Each of these carriers holds two suction cups on the beam of a robot's lamp gripper and feeds them vacuum.

Measure from the beam's axis.
- Beam: round tube, 40 mm outside, 2 mm wall. The carrier must be movable along it and then stay put.
- Cups: 58 mm to either side, both pointing the same way, square to the beam. Each has an M10 stem with 8 mm of thread.
- Vacuum hose: runs parallel to the beam, 32 mm to one side and 30 mm towards the cups. It arrives at one face of the carrier and goes on from the other, with an M10 push-in fitting, 6 mm of thread, on each.
- Load: its share of a 1.5 kg lamp, at 0.8 bar of vacuum.
- Every gram counts, as it hangs about a metre from the wrist.

900 a year.

Clamp, cup mount and vacuum manifold can be one flat piece. It is laser-cut from 20 mm plate in 6061-T6, which gives the outline and the clamp's 2 mm slit in one cut. In plate this thick a laser's edge can be out by some tenths, and the bore has only 0.1 mm to spare all round the tube. So it is cut to 39 mm and then bored to 40.2 mm. Holes and threads follow in a jig.

An M6 screw across the slit closes the clamp. The tube needs no holes for it, and loosening one screw frees the carrier.

The cup bar is 156 mm long and 26 mm deep. An 8.5 mm gallery is drilled through it lengthwise from both ends, which are tapped M10 and plugged. It lies 30 mm from the beam's axis and leaves over 5 mm of metal to the bore and to both faces of the plate. The 20 mm plate is needed for that. To the bar's edge beside the beam it leaves 4.75 mm, and 4 mm at the M10 threads.

Both cup threads, 14 mm deep, run into the gallery. The hose port is a single M10 thread right through the plate that crosses it too, so one hole serves both fittings and passes the vacuum on to the next carrier.

The model, in build123d:

```python
"""Cross arm."""

import math
from collections import namedtuple
from functools import cache
from build123d import *

LEAD_IN = 0.8
CLEAR = {3: 3.4, 4: 4.5, 5: 5.5, 6: 6.6, 8: 9, 10: 11, 12: 13.5, 16: 17.5, 20: 22}
SLOT_FLOAT = 1
HERE = Location()
SIDE = Plane.YZ.location  # points (y, z), levels along x
REAR = Plane.XZ.location  # points (x, z), levels along -y
CENTRE = ((0, 0),)


def polar(r, angle, x=0, y=0):
    return x + r * math.cos(math.radians(angle)), y + r * math.sin(math.radians(angle))


def corners(x0, y0, x1, y1, *radius):
    return [(x, y, *radius) for x, y in ((x0, y0), (x1, y0), (x1, y1), (x0, y1))]


def level(z):
    return Pos(0, 0, z)


BAR_D = 40
CUP_X = 58
Holes = namedtuple("Holes", "on at z0 z1 d kind fine", defaults=["drill", False])  # drill, tap, ream or spot (flat bottom)
Seat = namedtuple("Seat", "on at z0 z1 d cored lead", defaults=[0, LEAD_IN])  # a bored seat, opened from its cored size
Slot = namedtuple("Slot", "on z0 z1 d at", defaults=[CENTRE])  # for a dowel, which it leaves free along x
Facing = namedtuple("Facing", "on area z0 z1")  # a rectangle that is face-milled
RingFace = namedtuple("RingFace", "on z0 z1 d inner")  # a ring face round a boss
BackFace = namedtuple("BackFace", "on z0 z1 d inner")  # the back of a round flange, cut from its front


def outline(points):
    """A face through corners (x, y) or (x, y, radius)."""
    face = Face(Wire.make_polygon([p[:2] for p in points]))
    for radius in {p[2] for p in points if len(p) > 2}:
        spots = [Vector(p[:2]) for p in points if p[2:] == (radius,)]
        face = face.fillet_2d(radius, [v for v in face.vertices() if any((Vector(v) - s).length < 1e-5 for s in spots)])
    return face if face.normal_at().Z > 0 else -face


def wrap(circles, grow=0):
    """The face inside a band round circles (x, y, r), which are listed anticlockwise; one with a negative radius presses on it from outside."""
    circles = [(x, y, r + grow) for x, y, r in circles]
    if len(circles) == 1:
        return Face(Wire.make_circle(circles[0][2], Plane(circles[0][:2])))
    pairs = list(zip(circles, circles[1:] + circles[:1]))
    ways = [math.degrees(math.atan2(b[1] - a[1], b[0] - a[0]) - math.acos((a[2] - b[2]) / math.dist(a[:2], b[:2]))) for a, b in pairs]
    band = []
    for k, (a, b) in enumerate(pairs):
        turned = (ways[k] - ways[k - 1]) % 360 - 360 * (a[2] < 0)
        band.append(Edge.make_three_point_arc(*[polar(a[2], ways[k - 1] + turned * t, *a[:2]) for t in (0, 0.5, 1)]))
        band.append(Edge.make_line(polar(a[2], ways[k], *a[:2]), polar(b[2], ways[k], *b[:2])))
    return Face(Wire(band))


def revolved(profile):
    return Solid.revolve(REAR * outline(profile), 360, Axis.Z)


def spin(profile, on=HERE, mode=Mode.ADD):
    """Revolves a profile of (r, z) or (r, z, radius) about z."""
    add(on * revolved(profile), mode=mode)


def pad(face, z0, z1, on=HERE, mode=Mode.ADD):
    add(on * Solid.extrude(level(z0) * face, (0, 0, z1 - z0)), mode=mode)


def machine(features):
    """Cuts the listed faces and seats, and then the holes."""
    holes = {}
    for f in features:
        if isinstance(f, Facing):
            pad(outline(corners(*f.area)), f.z0, f.z1, f.on, Mode.SUBTRACT)
        elif isinstance(f, (RingFace, BackFace)):
            spin(corners(f.inner / 2, f.z0, f.d / 2, f.z1), f.on, Mode.SUBTRACT)
        elif isinstance(f, Slot):
            pad(wrap([(x, 0, f.d / 2) for x in (-SLOT_FLOAT, SLOT_FLOAT)]), f.z0, f.z1, f.on, Mode.SUBTRACT)
        elif isinstance(f, Seat):
            mouth = [(f.d / 2, f.z0 + math.copysign(f.lead, f.z1 - f.z0))] if f.lead else []
            for spot in f.at:
                spin([(0, f.z1), (f.d / 2, f.z1), *mouth, (f.d / 2 + f.lead, f.z0), (0, f.z0)], f.on * Pos(*spot), Mode.SUBTRACT)
        else:
            holes.setdefault(getattr(f, "kind", "undercut"), []).extend(f.on * Solid.make_cylinder(f.d / 2, abs(f.z1 - f.z0), Plane((*spot, min(f.z0, f.z1)))) for spot in f.at)
    for alike in holes.values():
        add(alike, mode=Mode.SUBTRACT)


CROSS_T = 20
CROSS_END, CROSS_FACE, CUP_PORTS = CUP_X + 20, 47, [(-CUP_X, CROSS_T / 2), (CUP_X, CROSS_T / 2)]
HOSE_PORT, EAR, PINCH = (32, 30), 11, [(-33, CROSS_T / 2)]
GALLERY = [(HOSE_PORT[1], CROSS_T / 2)]
CROSS_ARM_CUTS = [*[f for s in (-1, 1) for f in (Holes(SIDE, GALLERY, s * CROSS_END, 0, 8.5), Holes(SIDE, GALLERY, s * CROSS_END, s * (CROSS_END - 13), 10, "tap"))],
                  Holes(REAR, CUP_PORTS, -CROSS_FACE, 14 - CROSS_FACE, 10, "tap"), Holes(HERE, [HOSE_PORT], CROSS_T, 0, 10, "tap"),
                  Holes(SIDE, PINCH, EAR, 1, CLEAR[6]), Holes(SIDE, PINCH, -EAR, -1, 6, "tap")]


@cache
def make_cross_arm():
    with BuildPart() as arm:
        with BuildSketch():
            Circle(26)
            add(outline(corners(-CROSS_END, 21, CROSS_END, CROSS_FACE)))
            add(outline(corners(-EAR, -42, EAR, 0, 3)))
            Circle(BAR_D / 2 + 0.1, mode=Mode.SUBTRACT)
            add(outline(corners(-1, -45, 1, 0)), mode=Mode.SUBTRACT)  # the clamp's slit
        extrude(amount=CROSS_T)
        machine(CROSS_ARM_CUTS)
    return arm.part


result = make_cross_arm()
```
